A nail nipper's right jaw and left handle form one piece, which turns 14° inside the slotted joint of its partner. Take the pivot as origin, Y toward the tip. The partner's slot is 3.3 mm wide, with stop flats at Y = 9.63 (X from -6.5 to -3.7) and diagonally opposite; its cheeks end 10.7 mm from the pivot on lines falling 27° toward +X. The pivot pin is 3.45 mm, and the jaws meet on X = 0 from Y = 14.5 to 35. An M2 screw holds a leaf spring at (-18.8, -67.6). A 1.5 mm thick latch bar comes across from the other handle; its hook rises 1.5 mm above Y = -100, with its catching face at X = -14.35 there, leaning 15° toward the centreline, and its nose reaches X = -17.8. The grip load is 300 N at Y = -73.5, and the latch pull about 3 N. Yearly need is 20,000, for steam sterilising.

One forging in 420 stainless gives jaw, tongue and handle, and it is hardened to hold the edge. Jaw and handle are both too thick for the 3.3 mm slot, so the partner's soft box is spread hot for the jaw to pass and pressed shut again; only then is the pair drilled and hardened.

The tongue is milled to 3.28 mm. The cheeks are pressed tight on it and the joint is then lapped free, which leaves 0.02 mm of play to keep the jaws in line. It is 13 mm wide, so 300 x 73.5 = 22,000 N mm gives about 240 MPa across the pivot hole. The weakest place is the foot of the shoulder on the handle's side, where the tongue is only 7.1 mm wide: 300 x 62 = 18,600 N mm over 3.28 x 7.1² / 6 = 27.6 mm³ gives about 675 MPa. Hardened 420 yields at some 1,400 MPa, so it holds about twofold. Its ends slope at 14°, so at full opening they land flat on the stops instead of on a corner. The shoulders stand 1 mm clear of the cheeks, and their feet have a 0.5 mm radius to ease the step from thick to thin.

At the handle's end, a 2 mm slot lets the latch bar pass under a ledge 2.5 mm thick. Behind the ledge, a pocket 2 mm deep takes the 1.5 mm hook. The ledge's rear face is undercut 15° to match, so the springs' pull draws the hook in. The M2 hole is blind and leaves about 1.2 mm of wall beneath the grip scallops.

CAD program (FreeCAD, mm):

```python
"""Inner half. Right jaw, tongue and left handle."""

import FreeCAD as App
import Part
from FreeCAD import Vector
from math import cos, degrees, radians, sin, tan

TIP = 35
SIDE, THICK = 6.5, 8
CHEEK_CORNER, VEE, GAP, SHOULDER_CHAMFER = 8.7, 27, 1, 0.3
COLLAR, COLLAR_SLOPE = 18, 1
RELIEF = 0.5
RELIEF_R = 1.5
TONGUE = 3.28
TONGUE_CORNER = 8.3
TONGUE_R, FOOT_R = (4, 6.5), 0.5  # the tongue's roots at the jaw and the neck, and the feet of its shoulders
OPENING = 14
PIVOT_D = 3.5
JAW_ROOT, JAW_KNEE, JAW_KNEE_R, HEEL = 13, (5.7, 26), 18, 14.5
EDGE_R, EDGE_MIDDLE, EDGE_Z, CROWN = 35, 25.5, 2.3, 12
WEDGE, LAND, BEVEL_ARC = 35, 0.04, 25  # the bevel behind the edge
RUN_OUT, RUN_OUT_R = 13.9, 2  # where the bevel ends at the heel, at the slant of the ledge's undercut
NECK, NECK_R, SPLAY, STRAIGHT, BOW_R, BACK = 18, 14, 22, 40.5, 48, 5.7
HANDLE = [  # distance from the neck, depth, thickness, flat of the front, fullness of the back
    (-1, 6.7, 7.9, 4.5, 1), (0.5, 6, 7.4, 3.5, 0.85), (2.5, 5.5, 7, 2.5, 0.7), (5.5, 5.4, 6.8, 2.5, 0.65),
    (11, 5.5, 7, 2, 0.65), (19, 5.6, 8, 1.5, 0.65), (29, BACK, 9, 1, 0.65), (40, BACK, 10, 1, 0.65),
    (50, BACK, 10.8, 1, 0.65), (59, BACK, 11, 1, 0.65), (68, BACK, 10.4, 1, 0.65), (75, BACK, 9, 1.5, 0.65),
    (80, BACK, 7.5, 2, 0.65), (84, BACK, 7, 2.5, 0.65), (88, BACK, 7, 2.5, 0.65), (93, BACK, 7, 2.5, 0.65)]
SCALLOPS, SCALLOP_FIRST, SCALLOP_PITCH = 12, 25, 4.4
SCALLOP_R, SCALLOP_DEPTH, SCALLOP_WRAP = 3, 0.7, 25
LUG_ROOT = (15, -93.6)
LUG_ROOT_R = 3.5
LUG_X = 9.5
LUG_TOP = -95.4
LUG_R = 4.5
END = -103.7
SCREW_AT = 53
THREAD = 2
PITCH = 0.4
TAP_DEPTH = 2.9
DRILL_DEPTH = 3.6
CATCH_SLOT = 2
LEDGE_X, LEDGE_Y, LEDGE_R, UNDERCUT, POCKET = (11.5, 14), -100, 0.5, 15, 2  # the ledge in the left lug's slot
HOOK_W = 3.4


def polar(length, angle):
    return Vector(length * cos(radians(angle)), length * sin(radians(angle)), 0)


def plane(origin, x_dir, normal):
    return App.Placement(origin, App.Rotation(x_dir, normal.cross(x_dir), normal, "ZXY"))


BOW_CENTRE = Vector(RELIEF, -NECK, 0) + polar(STRAIGHT, SPLAY - 90) - polar(BOW_R, SPLAY)
EDGE_AXIS = Vector(0, EDGE_MIDDLE, EDGE_Z + EDGE_R), Vector(1, 0, 0)
ACROSS_GROOVES = plane(Vector(0, 0, 0), polar(1, 90 + VEE), polar(1, VEE))
ACROSS_GAPS = plane(Vector(0, 0, 0), polar(1, 90 - VEE), polar(1, -VEE))
CHEEK_REACH = SIDE * sin(radians(VEE)) + CHEEK_CORNER * cos(radians(VEE))
SHOULDER = CHEEK_REACH + GAP
BEHIND_LEDGE = plane(Vector(-LEDGE_X[1], LEDGE_Y, 0), polar(1, 90 - UNDERCUT), polar(-1, -UNDERCUT))


def station(distance, out=0):
    """The plane across the right handle, so far from the neck on a line that runs `out` behind its inner face. X points outward."""
    angle = SPLAY - degrees(max(distance - STRAIGHT, 0) / (BOW_R + out))
    origin = BOW_CENTRE + polar(BOW_R + out, angle) + polar(min(distance - STRAIGHT, 0), angle - 90)
    return plane(origin, polar(1, angle), polar(1, angle - 90))


def across_edge(angle):
    """The plane across the cutting edge, so far round its arc from the middle toward the tip."""
    turn = radians(angle)
    origin = Vector(0, EDGE_MIDDLE + EDGE_R * sin(turn), EDGE_Z + EDGE_R * (1 - cos(turn)))
    return plane(origin, Vector(1, 0, 0), Vector(0, -cos(turn), -sin(turn)))


def polygon(where, points):
    """A straight-sided face through points (x, y) of a plane."""
    corners = [where.multVec(Vector(x, y, 0)) for x, y in points]
    return Part.Face(Part.makePolygon(corners + corners[:1]))


def rounded(corners):
    """A face through corners (x, y), or (x, y, radius) where they are round."""
    points = [Vector(corner[0], corner[1], 0) for corner in corners]
    bends = []
    for k, corner in enumerate(corners):
        point = points[k]
        if len(corner) == 2:
            bends.append((point, point, point))
            continue
        radius = corner[2]
        before = (points[k - 1] - point).normalize()
        after = (points[(k + 1) % len(points)] - point).normalize()
        half_angle = before.getAngle(after) / 2
        setback = radius / tan(half_angle)
        middle = point + (before + after).normalize() * (radius / sin(half_angle) - radius)
        bends.append((point + before * setback, middle, point + after * setback))

    edges = []
    for k, (start, middle, end) in enumerate(bends):
        edges.append(Part.LineSegment(bends[k - 1][2], start).toShape())
        if len(corners[k]) == 3:
            edges.append(Part.Arc(start, middle, end).toShape())
    return Part.Face(Part.Wire(edges))


def outline(corner, slope, jaw_r, neck_r):
    """A half with its jaw on the left. The free ends of its joint start at `corner` and rise at `slope`. It passes clear of the handle's back."""
    root, clear = corner + (SIDE + RELIEF) * tan(radians(slope)), 30
    bow = BOW_CENTRE.x + BOW_R / cos(radians(SPLAY)), BOW_CENTRE.y, BOW_R
    return [(clear, -NECK), (SIDE, 1.5 - COLLAR), (SIDE, corner), (-RELIEF, root, jaw_r), (-RELIEF, HEEL - 0.7, RELIEF_R), (0, HEEL),
            (0, TIP), (-JAW_KNEE[0], JAW_KNEE[1], JAW_KNEE_R), (-SIDE, JAW_ROOT), (-SIDE, -corner), (RELIEF, -root, neck_r),
            (RELIEF, -NECK, NECK_R), bow, (*LUG_ROOT, LUG_ROOT_R), (LUG_X, LUG_TOP, LUG_R), (LUG_X, END, LUG_R), (clear, END)]


INNER_OUTLINE = outline(TONGUE_CORNER, OPENING, *TONGUE_R)


def rough_half():
    """The round-backed handle with its scallops, and the slab of the head, before they are cut to their outline."""
    sections = []
    for distance, depth, thickness, flat, full in HANDLE:
        where = station(distance)
        top = thickness / 2
        shoulder = flat + full * (depth - flat)
        front = [(flat, -top), (-BACK, -top), (-BACK, top), (flat, top)]
        back = [(flat, top), (shoulder, top), (depth, full * top), (depth, -full * top), (shoulder, -top), (flat, -top)]
        sides = Part.makePolygon([where.multVec(Vector(x, y, 0)) for x, y in front])
        curve = Part.BSplineCurve()
        curve.buildFromPolesMultsKnots([where.multVec(Vector(x, y, 0)) for x, y in back], [4, 2, 4], [0, 1, 2], False, 3)
        sections.append(Part.Wire(sides.Edges + [curve.toShape()]))
    body = Part.makeLoft(sections, True, False, False, 8)

    wrap_centre = Vector(-SCALLOP_WRAP, 0, 0)
    scallop = Part.makeTorus(SCALLOP_WRAP + SCALLOP_R, SCALLOP_R, wrap_centre, Vector(0, 0, 1), 0, 360, 40)
    scallop = scallop.rotated(wrap_centre, Vector(0, 0, 1), -20)
    for k in range(SCALLOPS):
        seat = station(SCALLOP_FIRST + k * SCALLOP_PITCH, BACK - SCALLOP_DEPTH)
        tool = scallop.copy()
        tool.Placement = seat * scallop.Placement
        body = body.cut(tool)

    collar = -COLLAR * cos(radians(VEE))
    head = polygon(
        ACROSS_GROOVES,
        [(collar - COLLAR_SLOPE, 0), (collar, -THICK / 2), (TIP, -THICK / 2), (TIP, THICK / 2), (collar, THICK / 2)],
    )
    head = head.translated(polar(-TIP, VEE)).extrude(polar(2 * TIP, VEE))
    return body.fuse(head)


def blind_hole(distance, diameter, depth, point=0.3):
    """A drilled hole in the inner face of the right handle."""
    where = station(distance)
    profile = polygon(where, [(-1, 0), (depth + point * diameter, 0), (depth, diameter / 2), (-1, diameter / 2)])
    return profile.revolve(where.Base, where.Rotation.multVec(Vector(1, 0, 0)), 360)


def hollow():
    """The room behind the edge. Its bevel runs from past the tip to a round at the heel, where the jaw is loaded most."""
    bevel = [(x, x * tan(radians(CROWN + WEDGE)) - LAND) for x in (SIDE, -2 * SIDE)]
    beyond_heel = Part.makeBox(2 * TIP, 2 * TIP, 2 * TIP, Vector(-TIP, RUN_OUT, -TIP))
    beyond_heel = beyond_heel.rotated(Vector(0, 0, 0), Vector(0, 0, 1), UNDERCUT)
    profile = polygon(across_edge(-BEVEL_ARC), bevel + [(SIDE, bevel[1][1])])
    room = profile.revolve(*EDGE_AXIS, 2 * BEVEL_ARC).common(beyond_heel)
    heel = Vector(0, HEEL, EDGE_Z)
    run_out = min(room.Edges, key=lambda edge: edge.CenterOfMass.distanceToPoint(heel))
    return room.makeFillet(RUN_OUT_R, [run_out])


def half(corners):
    """What both halves share: the outline, the sharpened jaw, and the holes for the pivot and the leaf screw."""
    span = 1, -SIDE - 1
    blank = rounded(corners).translated(Vector(0, 0, -THICK)).extrude(Vector(0, 0, 2 * THICK))
    # The hollow-ground front falls away from the edge toward the side
    # Its profile starts opposite the edge, which keeps the seam off the jaw
    front = polygon(
        across_edge(180),
        [(x, x * tan(radians(CROWN))) for x in span] + [(span[1], THICK), (span[0], THICK)],
    ).revolve(*EDGE_AXIS, 360)
    pivot = Part.makeCylinder(PIVOT_D / 2, 2 * THICK, Vector(0, 0, -THICK))
    return (
        rough_half()
        .common(blank)
        .cut(front)
        .cut(hollow())
        .cut(pivot)
        .cut(blind_hole(SCREW_AT, THREAD, TAP_DEPTH, point=0))
        .cut(blind_hole(SCREW_AT, THREAD - PITCH, DRILL_DEPTH))
    )


part = half(INNER_OUTLINE).mirror(Vector(0, 0, 0), Vector(1, 0, 0))

# The tongue, between two chamfered shoulders
shoulder = [(SHOULDER, TONGUE / 2, FOOT_R), (SHOULDER, THICK / 2 - SHOULDER_CHAMFER), (SHOULDER + 1, THICK / 2 - SHOULDER_CHAMFER + 1)]
gap = rounded(shoulder + [(-x, *rest) for x, *rest in reversed(shoulder)])
gap.Placement = ACROSS_GAPS
gap = gap.translated(polar(-2 * SIDE, -VEE)).extrude(polar(4 * SIDE, -VEE))
part = part.cut(gap).cut(gap.mirror(Vector(0, 0, 0), Vector(0, 0, 1)))

# The slot of the lug passes under the ledge, and an undercut pocket behind it takes the hook
x, y = -LEDGE_X[0], LEDGE_Y
slot = rounded([
    (x, y, LEDGE_R), (x, y + 2 * LUG_R), (x + LUG_R, y + 2 * LUG_R), (x + LUG_R, y),
    (x + 2 * LUG_R, y), (x + 2 * LUG_R, y - 2 * LUG_R), (x - 2 * LUG_R, y - 2 * LUG_R), (x - 2 * LUG_R, y)])
part = part.cut(slot.translated(Vector(0, 0, -CATCH_SLOT / 2)).extrude(Vector(0, 0, CATCH_SLOT)))

r = CATCH_SLOT / 2
end = POCKET - r
pocket = Part.Face(Part.Wire([
    Part.LineSegment(Vector(-end, -r, 0), Vector(end, -r, 0)).toShape(),
    Part.Arc(Vector(end, -r, 0), Vector(POCKET, 0, 0), Vector(end, r, 0)).toShape(),
    Part.LineSegment(Vector(end, r, 0), Vector(-end, r, 0)).toShape(),
    Part.Arc(Vector(-end, r, 0), Vector(-POCKET, 0, 0), Vector(-end, -r, 0)).toShape(),
]))
pocket.Placement = BEHIND_LEDGE
part = part.cut(pocket.extrude(polar(-3 * HOOK_W, -UNDERCUT)))

result = part.removeSplitter()
Part.show(result)
```
